A camera head on a live-line robot needs a mast between two arms that can be at 10 kV and pass it at as little as 7 mm. From its foot as zero, the mast stands on a cross bolt in a socket, 56 mm square inside, that ends at 188 mm; screws clamp it there from two sides. The head's square plug, 44.4 mm wide, goes 24 mm into the upper end at 620 mm, held by two 4 mm pins 12 mm below it.

On the rear an inclination sensor is held by two M4 screws at 538 and 592 mm, and its cable enters between them. The clamping screws, the head's pins and the sensor's screws are all nylon, so that no metal stands in or against the wall near the arms. All cables run inside. The top must take a pull of 100 N, 273 mm above the mast's end. It works in rain; 30 a year.

Metal this close to live arms would give the voltage a path to the deck, so the mast is an insulator over its full length. Square laminate tube, sawn and drilled, does it at 30 a year; anti-tracking paint seals it against damp.

It is 55 mm square with a 5 mm wall. That fits the socket with 1 mm of play, which the clamping screws take up, and leaves 45 mm inside for the head's plug and the cables. The wall also stands between those cables and the arms. The pull bends it most at the socket's edge: 100 N × 0.705 m / 15,300 mm³ = 4.6 MPa.

The sensor's M4 threads are cut in the wall itself, with a 10 mm hole between them for its cable. Two 4 mm holes near the top are reamed for the head's pins. No metal insert sits in the wall.

CAD program (build123d, mm):

```python
"""Mast tube. Its foot is at z = 880, its rear toward -x."""

from build123d import *

class Sizes:
    """A group of named sizes."""

    def __init__(self, **sizes):
        self.__dict__.update(sizes)


MAST = Sizes(x=238, w=55, wall=5, z0=880, top=1500, play=1, socket_top=1068, plate=120, plate_t=8, bolts=96, knobs=(1017, 1052), rest=(-16, 876))
TILT_SENSOR = Sizes(z=1445, size=(20, 40, 66), pitch=54)
PAN = Sizes(x=244, length=69, top=1597, plug=24, pin=(4, 12), pin_press=0.1, pin_z=1488, d=44, body=46, horn=28, horn_h=9, seal=7, screws=24, horn_screws=18)
DOWN = (Align.CENTER, Align.CENTER, Align.MAX)


def facing(point, way):
    """A place on a face; its z points out of the work."""
    return Location(Plane(origin=point, z_dir=way))


def drill(places, d, depth, above=0):
    with Locations([p * Pos(0, 0, above) for p in places]):
        Cylinder(d / 2, depth + above, align=DOWN, mode=Mode.SUBTRACT)


def box_tube(w, h, wall, r, length):
    with BuildPart() as part:
        with BuildSketch():
            RectangleRounded(w, h, r)
            RectangleRounded(w - 2 * wall, h - 2 * wall, r - wall, mode=Mode.SUBTRACT) if r > wall else Rectangle(w - 2 * wall, h - 2 * wall, mode=Mode.SUBTRACT)
        extrude(amount=length)
    return part.part


def sensor_screws(x):
    return [facing((x, 0, TILT_SENSOR.z + s * TILT_SENSOR.pitch / 2), (-1, 0, 0)) for s in (1, -1)]


def pan_pins(y):
    return [facing((0, s * y, PAN.pin_z), (0, s, 0)) for s in (1, -1)]


half = MAST.w / 2
with BuildPart() as part:
    with Locations((0, 0, MAST.z0)):
        add(box_tube(MAST.w, MAST.w, MAST.wall, 3, MAST.top - MAST.z0))
    drill(sensor_screws(-half), 4, MAST.wall)
    drill([facing((-half, 0, TILT_SENSOR.z), (-1, 0, 0))], 10, MAST.wall)
    drill(pan_pins(half), PAN.pin[0], MAST.wall)

result = part.part
```
